The top of an actuator: it closes the sheet case, ties two frame plates and carries a circuit board. Places are (x, y) from the case's centreline and front; heights from the rear plate's top edge.

- Case: 106 × 115, corners R14, wall 1.5, rim at 7. Side screws M3 at y 37.5 and 89.5, height 3.2.
- Front plate: x -27 to 37, rear face at y 5.5, top at 14. M4 screws at x -21 and 31, height 7.
- Rear plate: M3 threads at (-12, 42.5) and (14, 42.5).
- Gear 37 across, at x 2.7, y 7 to 11.5, rising to 9.3.
- Board below: M3 at x ±36.5, y 65 and 98.
- Lid at 14.5: M3 at x ±41, y 11.5 and 103.5.
- A 20 × 8 plug passes down near (32, 49.5).
- No flight loads. Damp, dusty. 400 a year.

Screws arrive from the front, the sides, above and below, and the plates need true faces. One block of 6061, milled from both sides, gives all of that without a casting die.

Three steps make the outline. A skirt fits inside the case with 0.3 mm of gap and takes its side screws. A 1.5 mm deck rests on the rim, so water runs down past the seam. A neck of 93 by 104 mm rises to the lid.

A tray milled from above leaves a 3.5 mm floor, which saves weight and gives the M3 board screws enough thread. Three windows open the floor, and the middle one, 14.5 mm wide, passes the lead's plug.

At the front a notch takes the frame plate, which is screwed against the notch's rear wall. The notch is 1.6 mm wider than the plate on each side, because its milled corners have that radius and the plate's are square. Left open, these two gaps let damp and dust into the case. Both are filled with neutral-cure silicone after the plate is screwed on and before the case goes on, flush with the deck's edge and, below the deck, with the skirt's face. The case's wall then passes the silicone with the skirt's 0.3 mm of gap, and the case comes off without cutting it. A head that is taken off its plate needs new silicone. Behind the plate a slot 10 mm high clears the gear by 0.7 mm and keeps a 4.5 mm roof. Wrinkle paint protects the outside.

CAD program (FreeCAD, mm):

```python
"""Case head. Skirt inside the case, deck on its rim and a neck under the lid. It ties the two frame plates and carries the board. z = 0 is its underside, which the height constants count as 83. The case's centreline is at x = -12 and its front at y = 36.5."""

import FreeCAD as App
import Part
from FreeCAD import Vector
from math import cos, radians, sin, tan


def polar(r, angle, about=(0, 0)):
    return (about[0] + r * cos(radians(angle)), about[1] + r * sin(radians(angle)))


def grid(xs, ys):
    return [(x, y) for x in xs for y in ys]


TAP_DRILL = {3: 2.5, 4: 3.3, 6.35: 5.5}
CLEAR = {3: 3.4, 4: 4.5, 6.35: 6.6}
M3_BLIND = (7, 9)
M3_SHORT = (5.4, 6.5)
M4_BLIND = (8, 10)
COARSE = 0.8
PINION_TEETH = 18
WHEEL_TEETH = 72
IDLER_ANGLE = 105
OUTPUT = (0, 39)
IDLER = polar(COARSE * (PINION_TEETH + WHEEL_TEETH) / 2, IDLER_ANGLE, OUTPUT)
SHEET = 1.5
MOUNT_D = 36
CASE_X, CASE_W, CASE_R, CASE_H = -12, 106, 14, 90
CASE_Y, CASE_D = MOUNT_D + 0.5, 115
CASE_MID_Y = CASE_Y + CASE_D / 2
CASE_GAP = 0.3
CASE_SCREW_Y = (74, 126)
CASE_SCREW_Z = 86.2
HEAD_Z, DECK_Z, LID_Z = 83, 91.5, 97.5
NECK_W, NECK_D, NECK_R = 93, 104, 4
TRAY_W, TRAY_Y, TRAY_R, TRAY_FLOOR = 85, (55, 142), 14, 3.5
NOTCH_CORNER, WHEEL_SLOT = 1.6, (35, 7.5, 10, 3.2)  # wide, deep, high, corner
TRAY_WINDOWS, TRAY_WINDOW_R = [((-46, 22), (59, 74)), ((-50, 29), (82, 96.5)), ((-42, 18), (101, 137))], 5.2  # the middle one passes the lead's plug
LID_SCREWS = grid((CASE_X - 41, CASE_X + 41), (48, 140))
FRAME_X = (-39, 25)
FRONT_T = 6
REAR_T = 6
FRONT_Y = MOUNT_D + FRONT_T
SPACER_L = 34
REAR_Y = FRONT_Y + SPACER_L + REAR_T
HEAD_FRONT_SCREWS = [(-33, 90), (19, 90)]
HEAD_TOP_SCREWS = [(x, REAR_Y - REAR_T / 2) for x in (-24, 2)]
BOARD_Y = 118
BOARD_HOLES = grid((-36.5, 36.5), (-16.5, 16.5))
BOARD_SCREWS = [(CASE_X + x, BOARD_Y + y) for x, y in BOARD_HOLES]


def panel(xs, ys, r):
    """A flat rectangle with rounded corners."""
    corners = [
        (xs[1] - r, ys[0] + r, 270),
        (xs[1] - r, ys[1] - r, 0),
        (xs[0] + r, ys[1] - r, 90),
        (xs[0] + r, ys[0] + r, 180),
    ]
    arcs = [Part.makeCircle(r, Vector(x, y, 0), Vector(0, 0, 1), a, a + 90) for x, y, a in corners]
    edges = []
    for arc, following in zip(arcs, arcs[1:] + arcs[:1]):
        start = arc.valueAt(arc.LastParameter)
        end = following.valueAt(following.FirstParameter)
        edges += [arc, Part.makeLine(start, end)]
    return Part.Face(Part.Wire(edges))


def span(middle, width):
    return (middle - width / 2, middle + width / 2)


def above(z, places):
    return [App.Placement(Vector(x, y, z), App.Rotation()) for x, y in places]


def below(z, places):
    return [App.Placement(Vector(x, y, z), App.Rotation(Vector(1, 0, 0), 180)) for x, y in places]


def facing(point, normal):
    return App.Placement(Vector(*point), App.Rotation(Vector(0, 0, 1), Vector(*normal)))


def sink(shape, mouths, d, depth, drilled=None):
    """Holes of diameter d from each mouth. drilled: depth of the tap drill under a blind thread."""
    down = Vector(0, 0, -1)
    cutter = Part.makeCylinder(d / 2, depth, Vector(0, 0, 0), down)
    if drilled:
        core = TAP_DRILL[d] / 2
        drill = Part.makeCylinder(core, drilled, Vector(0, 0, 0), down)
        tip = Part.makeCone(core, 0, core * tan(radians(31)), Vector(0, 0, -drilled), down)
        cutter = cutter.multiFuse([drill, tip]).removeSplitter()
    return shape.cut([cutter.transformed(place.toMatrix()) for place in mouths])


def blind_thread(shape, mouths, d, depths):
    return sink(shape, mouths, d, depths[0], drilled=depths[1])


def raised(face, z, height):
    return face.translated(Vector(0, 0, z)).extrude(Vector(0, 0, height))


def cut_faces(shape, faces, z, depth):
    return shape.cut([raised(face, z, depth) for face in faces])


def case_outline(inset=0):
    return panel(span(CASE_X, CASE_W - 2 * inset), span(CASE_MID_Y, CASE_D - 2 * inset), CASE_R - inset)


CASE_SCREWS = [((CASE_X + side * CASE_W / 2, y, CASE_SCREW_Z), (side, 0, 0)) for side in (-1, 1) for y in CASE_SCREW_Y]
SKIRT_HOLES = [((x - way[0] * (SHEET + CASE_GAP), y, z - HEAD_Z), way) for (x, y, z), way in CASE_SCREWS]


def neck_outline():
    return panel(span(CASE_X, NECK_W), (FRONT_Y, FRONT_Y + NECK_D), NECK_R)


def tray_outline():
    return panel(span(CASE_X, TRAY_W), TRAY_Y, TRAY_R)


def plate_notch():
    """Wider than the front plate by the radius of its corners. Silicone fills the gap on each side of the plate."""
    return panel((FRAME_X[0] - NOTCH_CORNER, FRAME_X[1] + NOTCH_CORNER), (CASE_Y - 8, FRONT_Y), NOTCH_CORNER)


def wheel_slot():
    return panel(span(IDLER[0], WHEEL_SLOT[0]), (CASE_Y - 2, FRONT_Y + WHEEL_SLOT[1]), WHEEL_SLOT[3])


def tray_windows():
    return [panel(xs, ys, TRAY_WINDOW_R) for xs, ys in TRAY_WINDOWS]


def on(place, y):
    """At (x, z) and y, with the piece's z toward the front."""
    return App.Placement(Vector(place[0], y, place[1]), App.Rotation(Vector(1, 0, 0), 90))


top = LID_Z - HEAD_Z
skirt = raised(case_outline(SHEET + CASE_GAP), 0, CASE_H - HEAD_Z)
deck = raised(case_outline(), CASE_H - HEAD_Z, DECK_Z - CASE_H)
neck = raised(neck_outline(), DECK_Z - HEAD_Z, LID_Z - DECK_Z)
head = skirt.fuse(deck).fuse(neck).removeSplitter()
head = cut_faces(head, [tray_outline()], TRAY_FLOOR, top)
head = cut_faces(head, [plate_notch()], 0, top)
head = cut_faces(head, [wheel_slot()], 0, WHEEL_SLOT[2])
head = cut_faces(head, tray_windows(), 0, TRAY_FLOOR).removeSplitter()
head = sink(head, below(0, HEAD_TOP_SCREWS), CLEAR[3], TRAY_FLOOR)
head = sink(head, below(0, BOARD_SCREWS), 3, TRAY_FLOOR)
head = blind_thread(head, above(top, LID_SCREWS), 3, M3_BLIND)
head = blind_thread(head, [on((x, z - HEAD_Z), FRONT_Y) for x, z in HEAD_FRONT_SCREWS], 4, M4_BLIND)
head = blind_thread(head, [facing(*hole) for hole in SKIRT_HOLES], 3, M3_SHORT)

result = head.removeSplitter()
Part.show(result)
```
